A robot's shoulder ends in a round opening with a ring of light about it, and this lid closes the middle, holding the translucent ring and the lamp board beneath in place. Above the casting's face, the board's top lies at 4.6 mm on spacers; it is 98 mm across with a 44 mm hole in the middle, and its lamps must stay uncovered. The ring offers a seat at 10.5 mm, from 100 to 106.6 mm in diameter, to which the lid is glued, and its own top is at 12 mm; four M3 threads in the casting lie on an 88 mm circle at 45°, and their screws must also press the ring onto a foam gasket. It faces sanding dust, splashes and knocks, at 300 pieces a year.

One set of four screws has to hold lid, ring and board, so the lid reaches down to the board at each of them. It is a disc of ABS, 106 mm across and 3.5 mm thick, that rests on the ring's seat with 0.3 mm of play at the edge.

Four bosses, 5.9 mm long, end exactly on the board's top. The screws clamp through boss, board and spacer to the casting, which fixes the lid's height and so the squeeze of the gasket. Each head lies in a 7.3 mm well with room for a 7 mm nylon sealing washer, and ends level with the lid's top.

The lid is moulded from a gate in the middle of its underside, so the visible face has no mark. The sprue left there is clipped level with the bosses, over the board's hole. Bosses, wells and sprue are tapered for release, and the upper edge is rounded by 1.8 mm.

CAD program (CadQuery, mm):

```python
"""Shoulder lid."""

import cadquery as cq

CLEAR = {2.5: 2.9, 3: 3.4, 4: 4.5, 5: 5.5, 6: 6.6, 8: 9, 12: 13.5}
COVER_M = 3
COVER_SEAT = 3.8
COVER_REACH = 45
DRAFT = 0.016
RING_H = 12
LID_R = 53
LID_T = 3.5
LID_SUNK = 1.5
CROWN_SCREW_R = 44
CROWN_SEAT = 11
SPRUE_R, SPRUE_TAPER = 1.5, 0.02  # under the middle of the lid, clipped level with its bosses
WASHER_D, WASHER_T = 7, 0.5  # nylon, sealing the lid's screws
BOARD_T, SPACER_H = 1.6, 3


def turned(*points):
    """A half section through (radius, z), revolved about the z axis."""
    return cq.Workplane("XZ").polyline(points).close().revolve(360, (0, 0, 0), (0, 1, 0))


def screw_well(seat, radius):
    """The drafted well and hole of a cover screw whose head bears at the height seat."""
    shank = CLEAR[COVER_M] / 2
    return turned(
        (0, 0),
        (shank + DRAFT * (seat - COVER_SEAT), 0),
        (shank, seat),
        (radius, seat),
        (radius + DRAFT * COVER_REACH, COVER_REACH),
        (0, COVER_REACH),
    )


def at_crown_screws(body):
    return (
        cq.Workplane("XY")
        .polarArray(CROWN_SCREW_R, 45, 360, 4)
        .eachpoint(lambda loc: body.val().moved(loc))
    )


low = RING_H - LID_SUNK
boss_h = low - SPACER_H - BOARD_T

boss = turned((0, low - boss_h), (4.4, low - boss_h), (5.6, low), (0, low))
sprue = turned(
    (0, low - boss_h), (SPRUE_R - SPRUE_TAPER * boss_h, low - boss_h), (SPRUE_R, low), (0, low)
)
well = screw_well(CROWN_SEAT - WASHER_T, WASHER_D / 2 + 0.15)

lid = (
    cq.Workplane("XY", origin=(0, 0, low))
    .circle(LID_R)
    .extrude(LID_T)
    .faces(">Z")
    .edges()
    .fillet(1.8)
    .union(at_crown_screws(boss))
    .union(sprue)
    .cut(at_crown_screws(well))
)

result = lid
```
